- Lifts a toothed belt's idler off its mounting plate in a powered door.
- Below: a 1.9 mm steel plate with a slot 4.5 mm wide and 10.5 long, along which the idler is moved to tension the belt.
- Above: the idler's fixed inner ring, 7 mm outside, which must sit 8.5 mm above the plate. The turning part begins 0.2 mm higher.
- An M4 screw through ring, spacer and slot clamps all three with about 2 kN.
- The belt runs 13 mm above the plate and pulls along the slot with up to 110 N.
- 600 a year.

The spacer must bridge a slot and stay upright under a side pull. A diameter of 9.525 mm, a stock bar size, leaves 2.5 mm of foot on each side of the 4.5 mm slot.

The belt's pull tips it with 110 × 13 = 1.4 N m. The clamped foot reaches about 4.2 mm along the slot from the axis, so 2 kN resists with 8.4 N m.

The load on the metal is small, so 6061 bar does, sawn to 8.5 mm and drilled 4.5 for the screw. The top is wider than the idler's ring and runs under the turning part with 0.2 mm of air. Both faces must therefore be square and free of burrs; tumbling takes these off.

CAD program (CadQuery, mm):

```python
"""Idler spacer."""

import cadquery as cq

M4_CLEAR = 4.5
SPACER_D = 9.525
BELT_Z = 13

IDLER_Z = BELT_Z - 4.5
outer = SPACER_D
bore = M4_CLEAR
length = IDLER_Z

result = cq.Workplane("XY").circle(outer / 2).circle(bore / 2).extrude(length)
```
